This part carries a small drone's camera tilt drive. Datum: the tilt axis at the camera's middle; x along it, y rearward, z up.

- **Five compound gears:** wheels 12.4 mm across, running in turn on two 1 x 12 mm steel pins at (y, z) 17.34, -6.53 and 20.27, 0.37. They fill x 2.7 to 11.9.
- **Motor:** 4 x 8 mm, axis at 16.56, 0.92, front face at x 1.1.
- **Idler:** bore 2.1 mm, axis at 9.52, -4.44, x 10.75 to 11.9. Its teeth take 2.6 N each side.
- **Cover:** closes at x 10.65 and has a 2.05 mm hole on the idler's axis, x 12 to 13. Blind holes in it take the pins' far ends. Two 1.4 mm screws hold it, at (y, z) 24.29, -10.88 and 12.78, 3.71.
- **Support below:** z -8.9, 1.4 mm screws at x -3.1, y 12.0 and 22.6, dowel 1.5 mm at x -0.6, y 22.6.
- **Room:** within x ±8.7 the camera sweeps 10.5 mm radius toward the gears; its lens barrel sweeps 13.2 mm, but comes no farther back than y 8. A board starts at y 29.

Keep dust out. 200,000 a year.

The centres of pins, motor and idler should come from one moulding, so none of their meshes is set by hand. I make the frame as an ABS cup round both pins, open toward the cover, with 1 mm walls. The inside corner of its floor is rounded by 0.5 mm.

Each pin is pressed into a blind hole of 0.99 mm, so it cannot creep out through the back. The cup's inner radius, 6.5 mm, gives the wheels about 0.3 mm.

The motor is glued into a tube 5 mm long behind the floor. An ear at the rim carries the idler's stub, 2 mm in diameter. The stub runs on into the cover's hole, so it is held at both ends and also locates the cover.

A foot 1.2 mm thick takes the two screws and the dowel. Two gussets stiffen its corner with the cup. Its holes run across the mould's opening direction, so a slide forms them.

The model, in CadQuery:

```python
"""Gear frame. A cup round the gears, with the motor's tube, an ear that carries the idler and a gusseted foot. Here the tilt axis lies at y -44, z 33.5."""

import math
import cadquery as cq

WALL, GAP, DRAFT = 1, 0.1, 0.6
PILOT_D = 1.1
CLEAR_D = 1.5
BOSS_D = 3.1
TILT_Y = -44
TILT_Z = 33.5
MODULE = 0.3
PINION_TEETH = 10
WHEEL_TEETH = 40
IDLER_TEETH = 44
CAMERA_TEETH = 26
GEAR_STEP = 1.55
GEAR_X = 2.7
IDLER_STUB = 2
GEAR_FRAME_X = 1.1
CASE_RIM = 10.65
GEAR_COVER_X = 12
CASE_R = 6.5
EAR_R = 2.2
CASE_FLOOR, CASE_FILLET, ROOT_FILLET = 1.05, WALL / 2, 0.45
PIN_D = 1
PIN_FEET = (0.8, -0.2)
IDLER_ANGLE, PIN_A_ANGLE, PIN_B_ANGLE, MOTOR_ANGLE, PILLAR_ANGLES = -25, -15, 67, 96, (-32, 156)
FOOT_X, FOOT_Z, FOOT_T, FOOT_HALF, FOOT_SCREW_HALF, GUSSET_HALF, GUSSET_H, DOWEL_X, DOWEL_D = -3.1, 24.6, 1.2, 6.8, 5.3, 2.8, 3.8, -0.6, 1.5
TILT_MOTOR_D = 4


def polar(r, angle):
    return cq.Vector(r * math.cos(math.radians(angle)), r * math.sin(math.radians(angle)))


def posts(places, d, span, draft=0.0, plane="YZ"):
    """Round bosses or holes of diameter d at span[0], which widen by the draft toward span[1]."""
    length = abs(span[1] - span[0])
    ends = (d / 2, d / 2 + length * math.tan(math.radians(draft)))[::1 if span[1] > span[0] else -1]
    post = cq.Solid.makeCone(*ends, length) if draft else cq.Solid.makeCylinder(d / 2, length)
    return (
        cq.Workplane(plane)
        .workplane(offset=min(span))
        .pushPoints(places)
        .eachpoint(lambda place: post.moved(place), True)
    )


STAGE = MODULE * (PINION_TEETH + WHEEL_TEETH) / 2
TILT_AXIS = cq.Vector(TILT_Y, TILT_Z)
IDLER_AXIS = TILT_AXIS + polar(MODULE * (CAMERA_TEETH + IDLER_TEETH) / 2, IDLER_ANGLE)
PIN_A = IDLER_AXIS + polar(MODULE * (IDLER_TEETH + PINION_TEETH) / 2, PIN_A_ANGLE)
PIN_B, MOTOR_AXIS = PIN_A + polar(STAGE, PIN_B_ANGLE), PIN_A + polar(STAGE, MOTOR_ANGLE)
PINS = [PIN_A, PIN_B]
PILLARS = [pin + polar(CASE_R + BOSS_D / 2 + 0.15, angle) for pin, angle in zip(PINS, PILLAR_ANGLES)]
FOOT_SCREWS = [(FOOT_X, PIN_A.x - FOOT_SCREW_HALF), (FOOT_X, PIN_A.x + FOOT_SCREW_HALF)]
DOWEL = (DOWEL_X, PIN_A.x + FOOT_SCREW_HALF)


def lead_in_holes(body, places, d, span, plane="YZ"):
    """Holes with a lead-in at span[0]."""
    lead_in = (span[0] + math.copysign(0.3, span[1] - span[0]), span[0])
    return body.cut(posts(places, d, span, plane=plane)).cut(posts(places, d, lead_in, 25, plane))


back, face, toe, top = GEAR_FRAME_X, GEAR_FRAME_X + CASE_FLOOR, FOOT_X - BOSS_D / 2 - 0.2, FOOT_Z + FOOT_T

# the case, with its pillars
frame = (
    posts([PIN_A], 2 * (CASE_R + WALL), (back, CASE_RIM), DRAFT)
    .union(posts([PIN_B], 2 * (CASE_R + WALL), (back, CASE_RIM), DRAFT))
    .union(posts(PILLARS, BOSS_D, (back, CASE_RIM), DRAFT))
)
frame = (
    frame.edges()
    .filter(
        lambda e: e.geomType() != "LINE"
        and face < e.Center().x < CASE_RIM - WALL
        and any(math.hypot(e.Center().y - p.x, e.Center().z - p.y) < BOSS_D for p in PILLARS)
    )
    .fillet(CASE_FILLET)
)

# the foot
under, over = FOOT_Z - CASE_FILLET - 0.05, top + CASE_FILLET + GAP
side = [(toe, FOOT_Z), (back, FOOT_Z), (back, under), (face, under), (face, over), (back, over), (back, top + 0.045), (toe, top - 0.02)]
plan = [(x, PIN_A.x + way * (FOOT_HALF - lean)) for x, way, lean in ((toe, -1, 0.07), (face, -1, 0), (face, 1, 0), (toe, 1, 0.07))]
foot = (
    cq.Workplane("XZ", origin=(0, PIN_A.x + FOOT_HALF, 0))
    .polyline(side)
    .close()
    .extrude(2 * FOOT_HALF)
    .edges("|Y")
    .filter(lambda e: abs(e.Center().x - back) < 0.01 and FOOT_Z - GAP < e.Center().z < top + GAP)
    .fillet(CASE_FILLET)
    .intersect(cq.Workplane("XY", origin=(0, 0, under)).polyline(plan).close().extrude(over - under))
)
frame = frame.union(foot)

# the gussets
slope = (
    cq.Workplane("XZ")
    .polyline([(toe, top - 0.02), (back, top + GUSSET_H), (back, top + GUSSET_H + 1), (toe, top + GUSSET_H + 1)])
    .close()
    .extrude(60)
)
for v in (-GUSSET_HALF, GUSSET_HALF):
    y = PIN_A.x + v
    gusset = (
        cq.Workplane("YZ", origin=(toe, y, top + (GUSSET_H - 0.3) / 2))
        .rect(WALL, GUSSET_H + 0.7)
        .extrude(back - toe, taper=-DRAFT)
        .cut(slope)
    )
    # the fillets run on from the foot up the back of the case
    frame = (
        frame.union(gusset)
        .edges(cq.selectors.BoxSelector((toe + GAP, y - WALL, top - GAP), (face, y + WALL, top + CASE_FILLET)))
        .fillet(ROOT_FILLET)
    )

# the motor's tube and the feet of the pins
frame = frame.union(posts([MOTOR_AXIS], TILT_MOTOR_D + 2 * WALL + GAP, (back - 5, back), DRAFT))
for pin, pin_foot in zip(PINS, PIN_FEET):
    frame = frame.union(posts([pin], BOSS_D - 0.3, (pin_foot - WALL, back), DRAFT))
frame = (
    frame.edges("%CIRCLE")
    .filter(
        lambda e: abs(e.Center().x - back) < 0.01
        and 1 < e.radius() < 4
        and e.Center().z > top + GUSSET_H
        and abs(e.radius() - BOSS_D / 2) > 0.05
    )
    .fillet(ROOT_FILLET)
)

# the ear, and the room of the compound gears and the motor's pinion
wells = [posts([pin], 2 * CASE_R, (face, CASE_RIM), DRAFT).edges("<X").fillet(CASE_FILLET) for pin in PINS]
frame = frame.union(posts([IDLER_AXIS], 2 * EAR_R, (CASE_RIM - 1.2, CASE_RIM))).cut(wells[0].union(wells[1]))

end = GEAR_COVER_X + WALL
frame = frame.union(posts([IDLER_AXIS], IDLER_STUB, (CASE_RIM, end - 0.3)))
frame = frame.union(posts([IDLER_AXIS], IDLER_STUB, (end - 0.3, end), -35))
for pin, pin_foot, seat in zip(PINS, PIN_FEET, (GEAR_X, GEAR_X + GEAR_STEP)):
    frame = frame.union(posts([pin], BOSS_D + 0.3, (face, seat - 0.05)))
    frame = lead_in_holes(frame, [pin], PIN_D - 0.01, (seat - 0.05, pin_foot))  # blind here and in the cover, so that the pins are captive
frame = frame.cut(posts([PIN_A], 2 * (CASE_R - GAP), (GEAR_X - 0.05, GEAR_X + GEAR_STEP)))  # the first wheel passes the second pin's boss
frame = frame.cut(posts([MOTOR_AXIS], TILT_MOTOR_D + 0.02, (back, back - 5), DRAFT))
frame = frame.cut(posts([MOTOR_AXIS], 2.2, (0, face)))

# blind holes for thread-forming screws
frame = lead_in_holes(frame, PILLARS, PILOT_D, (CASE_RIM, CASE_RIM - 4))

# for the support's dowel and the two screws
frame = frame.cut(posts(FOOT_SCREWS, CLEAR_D + GAP, (FOOT_Z, FOOT_Z + FOOT_T + 0.1), plane="XY"))
frame = lead_in_holes(frame, [DOWEL], DOWEL_D + 0.05, (FOOT_Z, FOOT_Z + FOOT_T + 0.1), "XY")

result = frame
```
